Halfway up a stacker's mast, this part joins the two uprights, steadies a 60 mm lift cylinder that is lowered in from above, and holds the fixed ends of two lift chains, each pulling up with 10 kN at most. From the cylinder's axis, the uprights' front faces lie 60 mm ahead and from 252 to 310 mm to each side, the M16 chain anchors 50 mm ahead and 66 to each side, and two 4 mm leads pass level with the anchors, 89 to each side; a welded rib, 15 thick and 45 deep, stands underneath, 80 to 95 mm ahead. The carriage's arms sweep past 228 to 248 mm out, with their edges 34 mm ahead, and must keep 25 mm off, while its chain lugs pass from 31 mm behind the axis and 47 mm out; 200 are needed a year.

One flat plate can do all three jobs, so I cut it by laser from 20 mm S355 and weld it to the uprights' front faces. It runs from 100 mm ahead of the axis back to those faces, which leaves the arms 26 mm.

In the middle it widens into a round-ended tongue that encloses the cylinder in a 60.6 mm hole. The barrel slides through and still stands straight. The tongue is 90 mm wide with 38 mm corners, and so stays clear of the chain lugs.

The chains bend the plate upward: 10 kN x 186 mm is 1.9 kN m. Alone, the plate would yield at the anchor holes. Together with the rib it sees about 135 MPa there. The anchors get 17.5 mm holes and the leads 9 mm.

CAD program (build123d, mm):

```python
"""Middle tie. Holds the cylinder upright and takes the fixed ends of the chains."""

from build123d import *

CUT = Mode.SUBTRACT
CLEAR = {3: 3.4, 4: 4.5, 5: 5.5, 6: 6.6, 8: 9, 10: 11, 12: 13.5, 16: 17.5}


def grid(us, vs):
    return [(u, v) for u in us for v in vs]


LEG_Y = 175
LEG_W = 100
MAST_X = -100
MAST_Y = 310
MAST_DEPTH = 120
MAST_FRONT = MAST_X - MAST_DEPTH / 2
TIE_T = 20
TIE_FRONT = -200
LEG_PLAY = 3
ARM_Y = LEG_Y + LEG_W / 2 + LEG_PLAY
BARREL_D = 60
CHAIN_Y = 66
CHAIN_R = 50
LEAD_Y = 89


def outline(*points):
    """A closed outline. A third number rounds that corner."""
    with BuildSketch() as sketch:
        Polygon(*[p[:2] for p in points], align=None)
        for u, v, *radius in points:
            if radius:
                fillet(sketch.vertices().sort_by_distance((u, v, 0))[0], radius[0])
    return sketch.sketch


def both_halves(*points):
    """The outline of which these points are the half on the +u side."""
    return outline(*points, *[(-u, *rest) for u, *rest in reversed(points)])


def slab(sketch, t, plane=Plane.XY, mode=Mode.ADD):
    extrude(plane * sketch, t, dir=plane.z_dir, mode=mode)


def rods(d, points, length, plane=Plane.XY, mode=Mode.ADD):
    """Round bosses that stand on the plane; a negative length goes under it."""
    with Locations(*[plane.location * Pos(u, v, length / 2) for u, v in points]):
        Cylinder(d / 2, abs(length), mode=mode)


def holes(d, points, depth, plane=Plane.XY):
    rods(d, points, depth, plane, CUT)


front, edge = TIE_FRONT - MAST_X, MAST_FRONT - MAST_X
with BuildPart() as tie:
    slab(both_halves((MAST_Y - 5, front, 15), (MAST_Y - 5, edge), (ARM_Y - 15, edge, 10), (LEAD_Y + 20, -28, 20), (45, -28, 8), (45, 45, 38)), TIE_T)
    holes(BARREL_D + 0.6, [(0, 0)], TIE_T)
    holes(CLEAR[16], grid((-CHAIN_Y, CHAIN_Y), (-CHAIN_R,)), TIE_T)
    holes(9, grid((-LEAD_Y, LEAD_Y), (-CHAIN_R,)), TIE_T)

result = tie.part
```
